A combat robot's rotor spins at up to 22,900 rpm on a shaft that itself stands still. Design that shaft; two are needed a year, plus spares.

- Two needle bearings for a 10 mm shaft run directly on it, over the middle 24 mm.
- Two aluminium uprights stand 27 mm apart. Each has a blind seat of 10.02 mm, 3.5 mm deep.
- The shaft must hold the uprights at that distance when tightened.
- An M4 screw at each end passes a washer and the seat's 1.2 mm floor, and must keep the shaft from turning.
- Hits put an estimated 16 kN on the bearings, 34 kN at worst.
- Dusty air; oil before each match.
- Replaceable in the pits, at the price of a stock item.

Needles need a hard, ground track, and a one-off hardened and ground shaft would be costly. Case-hard 10 mm h6 shafting already has that surface, so I leave the diameter untouched from end to end. The hard case then runs on into both seats, with no step to start a crack.

The length is 27 + 2 × 3.5 = 34 mm. The faced ends bottom in the seats and set the uprights' spacing. Chamfers of 0.3 mm ease entry. Each end is tapped M4, 8 mm deep, in the soft core; the end screws clamp the seat floors against the shaft.

The drilled ends leave about 12 mm solid in the middle, where bending peaks. With supports 30.5 mm apart, 16 kN gives 16,000 × (30.5/4 − 24/8) = 74 N m, or about 750 MPa on 98 mm³. At 34 kN it is about 1,600 MPa, so the shaft must be checked for bending after hard hits.

The part in FreeCAD (millimetres):

```python
"""Weapon shaft."""

import FreeCAD as App
import Part
from FreeCAD import Vector
from math import radians, tan

BAY_X = 13.5
SHAFT_D = 10
SHAFT_TAP = 8
SEAT_DEPTH = 3.5
PITCH = {2: 0.4, 3: 0.5, 4: 0.7, 5: 0.8}
LEAD_IN = 0.3
SIDES = (1, -1)
SHAFT_L = 2 * (BAY_X + SEAT_DEPTH)


def rims(part, d):
    """The part's circular edges of diameter d."""
    return [e for e in part.Edges if isinstance(e.Curve, Part.Circle) and abs(2 * e.Curve.Radius - d) < 1e-4]


def tapped_hole(mouth, inward, d, depth, run_on=3):
    """A blind thread, with the tap drill running on some pitches and ending in its point."""
    core, end = (d - PITCH[d]) / 2, depth + run_on * PITCH[d]
    thread = Part.makeCylinder(d / 2, depth, mouth, inward)
    drill = Part.makeCylinder(core, end - depth, mouth + inward * depth, inward)
    point = Part.makeCone(core, 0, core / tan(radians(59)), mouth + inward * end, inward)
    return thread.multiFuse([drill, point]).removeSplitter()


shaft = Part.makeCylinder(SHAFT_D / 2, SHAFT_L, Vector(0, 0, -SHAFT_L / 2))
shaft = shaft.makeChamfer(LEAD_IN, rims(shaft, SHAFT_D))
for s in SIDES:
    shaft = shaft.cut(tapped_hole(Vector(0, 0, s * SHAFT_L / 2), Vector(0, 0, -s), 4, SHAFT_TAP))

result = shaft
Part.show(result)
```
